- Closes the battery case on the back of a powered suit, and keeps the pack in when the wearer leans or lies back.
- Datum: the middle of the case's open face; x to the wearer's left, y up.
- Case: open mouth 251 by 119 mm, 3 mm walls, M4 threads in 12 mm bosses at x ±133, y ±45. Screws with 16 mm knurled heads are turned by hand.
- Pack: 250 by 118 mm, 4.4 kg, flush with the mouth. Its main switch, 16 mm across, stands 14 mm out of it at x −56, y 30, and must stay in reach.
- The lid comes out through an opening of 296 by 132 mm in the outer shell.
- Indoor and dry outdoor use; knocks from behind.
- 3 a year.

This is a flat plate with five holes, so I have it laser-cut from 5052 sheet and anodised. Folded edges would add stiffness that it doesn't need: the pack's 43 N, spread between the screws, stresses a 4 mm plate by about 4 MPa. The rest of that thickness is there for knocks.

It measures 280 by 125 mm. That covers the case walls and the screw bosses outside them, and leaves 8 mm at each end and 3.5 mm above and below in the shell's opening, so it lifts straight out. The corners have a 6 mm radius.

The screw holes are 4.5 mm, so the four thumb screws start easily by hand. A 20 mm hole clears the main switch by 2 mm all round. The switch stands 10 mm proud of the lid, so the wearer's helper can cut the pack off before opening anything.

The model, in FreeCAD:

```python
"""Battery lid. Origin in the middle of its outer face, 4 mm behind the case's open face; x to the wearer's left, y up, z toward the pack."""

import FreeCAD as App
import Part
from FreeCAD import Vector

CLEAR = {2.5: 2.9, 3: 3.4, 4: 4.5, 5: 5.5, 6: 6.6, 8: 9, 10: 11, 12: 13}
CASE_WALL = 3
LID = 4
BATTERY, BATTERY_Z = (250, 70, 118), 1258  # 13 x 6 cells of 18650
BATTERY_LID_HOLES = [(x, BATTERY_Z + z) for x in (-133, 133) for z in (-45, 45)]
MAIN_SWITCH = (-56, 30)  # on the back of the pack, from its middle


def discs(d, *centres):
    return [Part.makeCylinder(d / 2, LID, Vector(x, y, 0)) for x, y in centres]


width = 2 * BATTERY_LID_HOLES[-1][0] + 14
height = BATTERY[2] + 1 + 2 * CASE_WALL

part = Part.makeBox(width, height, LID, Vector(-width / 2, -height / 2, 0))
part = part.makeFillet(6, [e for e in part.Edges if e.BoundBox.ZLength > LID / 2])
part = part.cut(discs(CLEAR[4], *[(x, z - BATTERY_Z) for x, z in BATTERY_LID_HOLES]))
part = part.cut(discs(20, MAIN_SWITCH))

result = part
Part.show(result)
```
